Between the two hip covers of a standing figure, the front of a milled pelvis block shows and needs a dark, plain cover, five a year. Taking x from the figure's middle, y backward from the spine and z up from the pelvis datum, the block's front face lies at y = -64 and ends at z = 31, with M3 threads 6.5 mm deep at x = ±20, z = 24; the hip covers' edges stand at x = ±37 from z = -24 upward, and their fronts at about y = -97 should stay the foremost surface. It carries no load beyond a touch.

The cover is a faceted box with about 2.5 mm of wall, printed in PA12 and painted dark. Only the upper slope of its front thins, to 1.4 mm just under the rounded top edge and 0.8 mm at the rim, which can still be printed and is enough for a touch. No mould is justified for five a year.

It is 70 mm wide, which leaves 2 mm to each hip cover, and narrows towards the bottom. Its front reaches y = -88 at most, so it sits some 9 mm behind the hip covers. From there it slopes back both upward and downward. The lower edge is at about z = -35, and the top ends level with the block at z = 31.

Top and back are left open, so loose powder falls out and paint reaches the edges. Two 9.5 mm posts stand on the block's face. Their 3 mm floors take M3 x 8 button screws, which leaves 5 mm in the threads, and 6.4 mm bores let heads and key in from the front.

The model, in CadQuery:

```python
"""Crotch cover."""

import cadquery as cq

CLEAR = {2: 2.4, 2.5: 2.9, 3: 3.4, 4: 4.5, 5: 5.5, 6: 6.6, 8: 9, 10: 11}

POST_D, POST_BORE, POST_FLOOR, POST_REACH = 9.5, 6.4, 3, 130

BLOCK_Y = (-64, 30)
BLOCK_TOP = 31
CROTCH_POSTS = [(x, 24) for x in (-20, 20)]  # x, z
CROTCH = [(-76, BLOCK_TOP), (-88, 18), (-70, -35), (BLOCK_Y[0], -35), (BLOCK_Y[0], BLOCK_TOP)]  # y, z

front = (
    cq.Workplane("XZ", origin=(0, -40, 0))
    .polyline([(28, -36), (35, -24), (35, 34), (-35, 34), (-35, -24), (-28, -36)])
    .close()
    .extrude(59)
)
outer = cq.Workplane("YZ").polyline(CROTCH).close().extrude(40, both=True)
for (y, z), radius in zip(CROTCH, (2, 3, 3)):
    outer = outer.edges("|X").edges(cq.selectors.NearestToPointSelector((0, y, z))).fillet(radius)
outer = outer.intersect(front)

room_front = (
    cq.Workplane("XZ", origin=(0, -40, 0))
    .polyline([(26.5, -33), (32.5, -23), (32.5, 35), (-32.5, 35), (-32.5, -23), (-26.5, -33)])
    .close()
    .extrude(59)
)
room = (
    cq.Workplane("YZ")
    .polyline([(-73.5, BLOCK_TOP + 1), (-85, 17.5), (-68, -32.5), (-50, -32.5), (-50, BLOCK_TOP + 1)])
    .close()
    .extrude(40, both=True)
    .intersect(room_front)
)

# hollow posts for M3 button screws
seat = cq.Workplane("XZ", origin=(0, BLOCK_Y[0], 0))
posts = seat.pushPoints(CROTCH_POSTS).circle(POST_D / 2).extrude(POST_REACH)
holes = seat.workplane(offset=-1).pushPoints(CROTCH_POSTS).circle(CLEAR[3] / 2).extrude(POST_REACH)
bores = seat.workplane(offset=POST_FLOOR).pushPoints(CROTCH_POSTS).circle(POST_BORE / 2).extrude(POST_REACH - POST_FLOOR)

result = outer.cut(room.cut(posts)).cut(holes).cut(bores)
```
